The front of a simulator cockpit's halo, a 44.45 mm steel tube, needs a slim centre support that looks like a racing car's. Take the origin on the flat cowl, midway between the rear pair of four M6 threads beneath it; these lie at x = ±30 mm, y = 0 and y = 88 forward, and their screws carry 18 mm washers. The tube's axis is bent to a 130 mm radius, and its foremost point lies at y = −145, 207 mm above the cowl, in a plane that rises forward by 8.3°. The cockpit opening begins at y = −70. A driver climbing out may pull on the tube with 300 N in any direction, and looks past the support while driving. No crash load is asked. Indoor use; six a year.

It is a freely curved piece, made six times a year, under a light load. Sintered PA12 needs no mould, and filling and painting give it the gloss of the tube.

The blade is lofted through five ellipses that lean back from the cowl to the tube. Its waist is 24 mm wide and 76 mm long, thin across the driver's view and deep along it. If the pillar took all 300 N sideways, the worst section, just above the foot's lug, would see about 14 MPa, low for this nylon.

The top is cut to the tube's own bend, 0.1 mm larger in radius, so the tube beds in a saddle with room for glue. The base is 84 × 168 × 10 mm with four 6.6 mm holes, and spreads the load over the cowl. At its rear a lug with a 24 mm round boss gives the look of a fork and pin without separate parts.

The model, in CadQuery:

```python
"""Halo pillar. The brief's origin, on the cowl between the rear screws, lies here at (0, 380, 648); the axes point the same way."""

import cadquery as cq

CLEAR = {3: 3.4, 4: 4.5, 5: 5.5, 6: 6.6, 8: 9, 10: 11, 16: 17.5}  # ISO 273 medium


def pairs(*points):
    """Each point and its mirror image across x = 0."""
    return [(s * p[0], *p[1:]) for p in points for s in (-1, 1)]


COWL_TOP = 648
HALO_D = 44.45
HALO_R = 130
HALO_APEX = (235, 855)
HALO_SLOPE = 8.3
PILLAR_X, PILLAR_Y, PILLAR_BASE_T, PILLAR_SCREWS = 42, (316, 484), 10, pairs((30, 380), (30, 468))
PILLAR_LUG_X, PILLAR_LUG_Y, PILLAR_LUG_TOP, PILLAR_BOSS = 26, (320, 366), 702, (24, 5)  # the fork and pin head at its foot are of one piece with it
PILLAR_ROWS = [(654, 410, 16, 50), (700, 360, 13, 42), (750, 316, 12, 38), (800, 258, 16, 46), (846, 236, 19, 24)]  # z, y, half width, half length

sections = [cq.Workplane("XY", origin=(0, y, z)).ellipse(a, b).val() for z, y, a, b in PILLAR_ROWS]
pillar = cq.Workplane(obj=cq.Solid.makeLoft(sections))

base = (
    cq.Workplane("XY", origin=(0, sum(PILLAR_Y) / 2, COWL_TOP))
    .rect(2 * PILLAR_X, PILLAR_Y[1] - PILLAR_Y[0])
    .extrude(PILLAR_BASE_T)
    .edges("|Z")
    .fillet(14)
)

rear, front = PILLAR_LUG_Y
lug = (
    cq.Workplane("XY", origin=(0, (rear + front) / 2, COWL_TOP))
    .rect(2 * PILLAR_LUG_X, front - rear)
    .extrude(PILLAR_LUG_TOP - COWL_TOP)
    .edges("|X and >Z")
    .fillet(16)
)
out = PILLAR_LUG_X + PILLAR_BOSS[1]
boss = (
    cq.Workplane("YZ", origin=(0, (rear + front) / 2, PILLAR_LUG_TOP - 22))
    .circle(PILLAR_BOSS[0] / 2)
    .extrude(out, both=True)
)

halo = cq.Solid.makeTorus(HALO_R, HALO_D / 2 + 0.1).moved(
    cq.Location((0, *HALO_APEX), (1, 0, 0), HALO_SLOPE) * cq.Location((0, -HALO_R, 0))
)

result = (
    pillar.union(base)
    .union(lug)
    .union(boss)
    .cut(cq.Workplane(obj=halo))  # saddle, with room for the glue
    .copyWorkplane(cq.Workplane("XY", origin=(0, 0, COWL_TOP + PILLAR_BASE_T)))
    .pushPoints(PILLAR_SCREWS)
    .hole(CLEAR[6], PILLAR_BASE_T)
)
```
